When a syringe pump withdraws, the barrel tries to lift. This part holds its finger flange down.

- Datum: syringe axis x = 0, y = 0; flange top z = 0; the user at negative x. The head's face is at x = 14.
- The flange is 9.5 deep, 18 wide and 1.2 thick. It lies on a ledge 20 mm wide that rises from a seat at z = -3.5.
- Two M3 thumbscrews come up through the seat at x = 2, y = ±13, their tips at z = 1.5. A spring round each pushes up with 3 N.
- The ribbed plunger stem, 4.2 mm across, passes through.
- The syringe slides in from the front with the screws slack.
- The moving pusher comes down to z = 3.
- Upward load 40 N at most.
- 300 a year, wiped with alcohol.

Only 3 mm is free above the flange, so I make a flat bridge of 6061, 36 x 15.3 x 5 mm, with its top at z = 2.5. It is milled and anodised.

A recess underneath, 20.6 mm wide and 2.5 deep, drops over flange and ledge. The sides then end 1 mm above the seat, so the screws press on the flange and never on the seat. Those full-depth sides carry the M3 threads, with 4 mm engaged.

A 5 mm slot from the front lets the stem in. It leaves a section 8.5 x 2.5 mm behind it, the weakest. With 20 N on each half, 7.25 mm from its screw, that section sees 145 N·mm / 8.9 mm³ = 16 MPa from the pull. Tightening loads it far more. A firm twist of the fingers, 0.2 N·m, gives about 0.2 / (0.2 x 0.003) = 333 N at each screw. The bridge then bows and bears near the flange's ends, about 5 mm from the screws: 1665 N·mm / 8.9 mm³ = 187 MPa. 6061-T6 yields at 240, a margin of only 1.3, so the screws are turned with the fingers and never with pliers. A bevel at the recess's front edge leads the flange in.

The part in build123d (millimetres):

```python
"""Flange retainer, with its underside at z = 0 and the head's face at x = 0.

The syringe axis is at x = -14, y = 0 and the flange's top at z = 2.5.
"""

import math
from typing import NamedTuple
from build123d import *

PITCH = {2: 0.4, 2.5: 0.45, 3: 0.5, 5: 0.8, 6: 1, 8: 1.25}
POINT = 118
NZ = (0, 0, -1)
UP = (Align.CENTER, Align.CENTER, Align.MIN)
CORNER = (Align.MIN, Align.MIN, Align.MIN)


class Holes(NamedTuple):
    """A pattern of like holes: their mouths, the way in, size and depth."""
    at: list
    way: tuple
    d: float
    depth: float
    kind: str = "drill"  # drill, tap, ream or flat
    through: bool = True
    mouth: float = 0  # diameter of a 90 degree countersink or lead-in
    recess: tuple = ()  # counterbore: diameter, depth

    @property
    def core(self):
        """Diameter of the drill."""
        return {"tap": self.d - PITCH.get(self.d, 0), "ream": round((self.d - 0.2) * 20) / 20}.get(self.kind, self.d)

    @property
    def drilled(self):
        """Depth of the drill's full diameter."""
        return self.depth + (0 if self.through else {"tap": 2.5 * PITCH.get(self.d, 0), "ream": 0.8}.get(self.kind, 0))


SYRINGE_X = -14
SEAT_X = -18.3
SEAT_CHAMFER = 3
RETAINER_W, RETAINER_T, RETAINER_BACK, RETAINER_SLOT = 36, 5, -3, 5
RETAINER_SCREW_X = -12
RETAINER_SCREW_Y = 13
LEDGE_W = 20
RECESS_W, RECESS_H, RECESS_LEAD = LEDGE_W + 0.6, 2.5, 1
RETAINER_SCREWS = [(RETAINER_SCREW_X, s * RETAINER_SCREW_Y) for s in (-1, 1)]
RETAINER_TAPS = Holes([(x, y, RETAINER_T) for x, y in RETAINER_SCREWS], NZ, 3, RETAINER_T, "tap")


def bore(*patterns):
    """Cuts patterns of holes into the piece that is being built."""
    for h in patterns:
        with Locations(*[Plane(p, z_dir=h.way) for p in h.at]):
            Cylinder(h.d / 2, h.depth, align=UP, mode=Mode.SUBTRACT)
            if h.mouth:
                Cone(h.mouth / 2, h.d / 2 - 0.1, (h.mouth - h.d) / 2 + 0.1, align=UP, mode=Mode.SUBTRACT)
            if h.recess:
                Cylinder(h.recess[0] / 2, h.recess[1], align=UP, mode=Mode.SUBTRACT)
            if not h.through and h.kind != "flat":
                Cylinder(h.core / 2, h.drilled, align=UP, mode=Mode.SUBTRACT)
                with Locations((0, 0, h.drilled)):
                    Cone(h.core / 2, 0, h.core / 2 / math.tan(math.radians(POINT / 2)), align=UP, mode=Mode.SUBTRACT)


def block(x, y, z, mode=Mode.ADD):
    """A box between two values on each axis."""
    with Locations((min(x), min(y), min(z))):
        Box(abs(x[1] - x[0]), abs(y[1] - y[0]), abs(z[1] - z[0]), align=CORNER, mode=mode)


def span(width, centre=0):
    return centre - width / 2, centre + width / 2


def jaw_plan(x, width, corner):
    """A jaw seen from above, with its two front corners cut."""
    with BuildSketch() as plan:
        with Locations((sum(x) / 2, 0)):
            Rectangle(x[1] - x[0], width)
        chamfer(plan.vertices().group_by(Axis.X)[0], corner)
    return plan.sketch


def retainer_plan():
    with BuildSketch() as plan:
        add(jaw_plan((SEAT_X, RETAINER_BACK), RETAINER_W, SEAT_CHAMFER))
        with Locations((SEAT_X, 0)):
            SlotCenterToCenter(2 * (SYRINGE_X - SEAT_X), RETAINER_SLOT, mode=Mode.SUBTRACT)
    return plan.sketch


with BuildPart() as retainer:
    extrude(retainer_plan(), RETAINER_T)
    block((SEAT_X, RETAINER_BACK), span(RECESS_W), (0, RECESS_H), Mode.SUBTRACT)
    with BuildSketch(Plane.XY.offset(RECESS_H)):  # leads the flange in
        with Locations((SEAT_X - RECESS_LEAD / 2, 0)):
            SlotOverall(RECESS_W - 1.2, 3 * RECESS_LEAD, rotation=90)
    extrude(amount=1.2 * RECESS_LEAD, taper=45, mode=Mode.SUBTRACT)
    bore(RETAINER_TAPS)

result = retainer.part
```
